The turn axis of our robot must be stopped about 182° either side of zero. A loose block slides in a curved slot in the fixed deck, on a 162 mm radius. We need the part on the turning side that pushes it.

Your part hangs under a reducer rim. The rim has M12 threads at 163 mm radius, at ±7.5° and ±22.5° from the zero direction. With the axis at zero, the block's mid position is opposite, at 180°, and it can slide 44° each way. It covers 14.2° each side of its own middle, with round ends of 11.75 mm radius, and its top passes 0.5 mm below the rim.

Room: radius 145 to 178 mm, and 35 mm from rim to deck. The drive can push with 4,900 N m. It turns the head at up to 170° a second, with a payload of 110 kg as far as 2.44 m from the axis. It is dry in there. We need 800 a year.

The angles fix the length. The block's middle stops at 180 + 44 = 224°. For the head to stop at 182°, striker and block must fill 42° between their middles. The block takes 14.2°, so the striker reaches 28° each side.

The push is 4,900 / 0.162 = 30 kN. Four M12 of class 12.9 at about 70 kN each grip 4 × 70 × 0.12 = 34 kN by friction, little more than the push. If the striker slips under that push, the screws themselves bear.

A run into the stop at full speed is not held. At 170° a second, or 2.97 rad/s, the payload alone brings ½ × 110 × (2.44 × 2.97)² = 2.9 kJ. Even at the 250 kN that shears the four screws, that takes 12 mm to stop, and nothing here gives so far. So we ask the controller's designer for a safety-rated limit that, on either side, has slowed the head to 10° a second by 180°, where the payload brings only 10 J. Even with the robot's whole 625 kg as far out, it would be 67 J, which the same force stops in 0.3 mm. Until the controller has that limit, the head may not turn faster than 10° a second anywhere.

A flat arc needs no more than laser-cutting from 20 mm S355 plate, drilling and zinc plating. It spans radius 149 to 176 mm, clear of both walls. Its 20 mm and the 12 mm screw heads leave 3 mm above the deck. The ends are hollowed, so the block's round end beds into them and is pushed along the slot, not out of line.

CAD program (OpenSCAD, mm):

```openscad
/*
Stop striker. Its ends are hollowed, to take the round ends of the stop block.

Drawn upside down about the turn axis: z = 0 is the face against the rim, z points down to the deck, and x points in the zero direction.
*/

$fn = 96;

CLEARANCE = 13.5;  // M12
S_STOP_R = 162;
STRIKER = [149, 176, 20];  // inner and outer radius, thickness
STRIKER_ARC = 28;
BOLT_PCD = 326;
BOLT_COUNT = 24;  // spots in the full ring; they straddle the x axis

inside = STRIKER[0];
outside = STRIKER[1];
t = STRIKER[2];
end_angle = STRIKER_ARC + 2;

function polar(r, angle) = r * [cos(angle), sin(angle)];

// Points on an arc, both ends included.
function arc(r, from, to, centre = [0, 0]) =
    [for (i = [0:$fn]) centre + polar(r, from + (to - from) * i / $fn)];

// The centre of the circle through three points.
function circle_centre(a, b, c) =
    let (u = b - a, v = c - a)
    a + [v.y * (u * u) - u.y * (v * v), u.x * (v * v) - v.x * (u * u)] / (2 * cross(u, v));

// The hollow end, from the outer corner to the inner one, without the corners.
function hollow() =
    let (
        a = polar(outside, end_angle),
        b = polar(S_STOP_R, STRIKER_ARC),
        c = polar(inside, end_angle),
        centre = circle_centre(a, b, c),
        from = atan2(a.y - centre.y, a.x - centre.x),
        to = atan2(c.y - centre.y, c.x - centre.x),
        points = arc(norm(a - centre), from, to, centre)
    )
    [for (i = [1:$fn - 1]) points[i]];

module outline() {
    end = hollow();
    polygon(concat(
        arc(outside, -end_angle, end_angle),
        end,
        arc(inside, end_angle, -end_angle),
        [for (i = [len(end) - 1:-1:0]) [end[i].x, -end[i].y]]
    ));
}

module bolt_holes() {
    for (k = [-2:1])
        rotate((k + 0.5) * 360 / BOLT_COUNT)
            translate([BOLT_PCD / 2, 0])
                circle(d = CLEARANCE);
}

linear_extrude(t)
    difference() {
        outline();
        bolt_holes();
    }
```
